A balance spring inside a sheet-steel cabinet pulls upward on an M12 eye bolt. This part holds the bolt.

- It spans the cabinet's side walls, whose inner faces are 386 mm apart. The walls are 2 mm steel.
- The eye bolt stands upright, 40.7 mm to the right of the middle. A nut above and a nut below set its height and lock it.
- The pull swings between 32 and 590 N at every opening of the barrier, 200 times a day for ten years.
- Damp air.
- Yearly need: 1,000.

This is a beam loaded near its middle. With free ends, 590 N gives 590 x 234 x 152 / 386 = 54 Nm at the bolt. A flat 50 x 4 mm strip with the bolt's hole in it would see about 550 MPa there and yield.

Folded to a channel 50 mm wide and 30 mm high, the same 4 mm steel sees about 33 MPa. That is low enough for a load that comes back 200 times a day. The flat web gives both nuts a seat, and its single 13 mm hole leaves the M12 bolt some play.

The channel is S235, laser cut and folded with 4 mm inside radii. It is 386 mm long, so its ends meet both walls and are welded to them along the whole profile, which spreads the pull over the thin sheet. It is powder coated together with the cabinet.

The model, in FreeCAD:

```python
"""Spring anchor, drawn upside down: in the cabinet its web is on top and its flanges point down."""

from math import cos, radians
import FreeCAD as App
import Part
from FreeCAD import Vector

WIDTH = 390
SHEET = 2
SHAFT_X = -30
SPRING_ARM = 100
ROCKER_ANGLE = -45
EYE_HOLE = 13
CHANNEL_T = 4
CHANNEL_W = 50
CHANNEL_H = 30
CHANNEL_L = WIDTH - 2 * SHEET
SPRING_X = SHAFT_X + SPRING_ARM * cos(radians(ROCKER_ANGLE))


def rounded_block(length, width, height, z, r):
    """A block along X standing on height z, its two long bottom edges rounded to r."""
    block = Part.makeBox(length, width, height, Vector(-length / 2, -width / 2, z))
    bottom_edges = [
        e for e in block.Edges
        if e.BoundBox.XLength > length / 2 and e.CenterOfMass.z < z + height / 2
    ]
    return block.makeFillet(r, bottom_edges)


def channel(length, width, height, t, r):
    """A channel along X whose underside lies on z = 0, with inner bend radius r."""
    outside = rounded_block(length, width, height, 0, r + t)
    inside = rounded_block(length, width - 2 * t, height - t, t, r)
    return outside.cut(inside)


eye = Part.makeCylinder(EYE_HOLE / 2, CHANNEL_T, Vector(SPRING_X, 0, 0))
result = channel(CHANNEL_L, CHANNEL_W, CHANNEL_H, CHANNEL_T, CHANNEL_T).cut(eye)
Part.show(result)
```
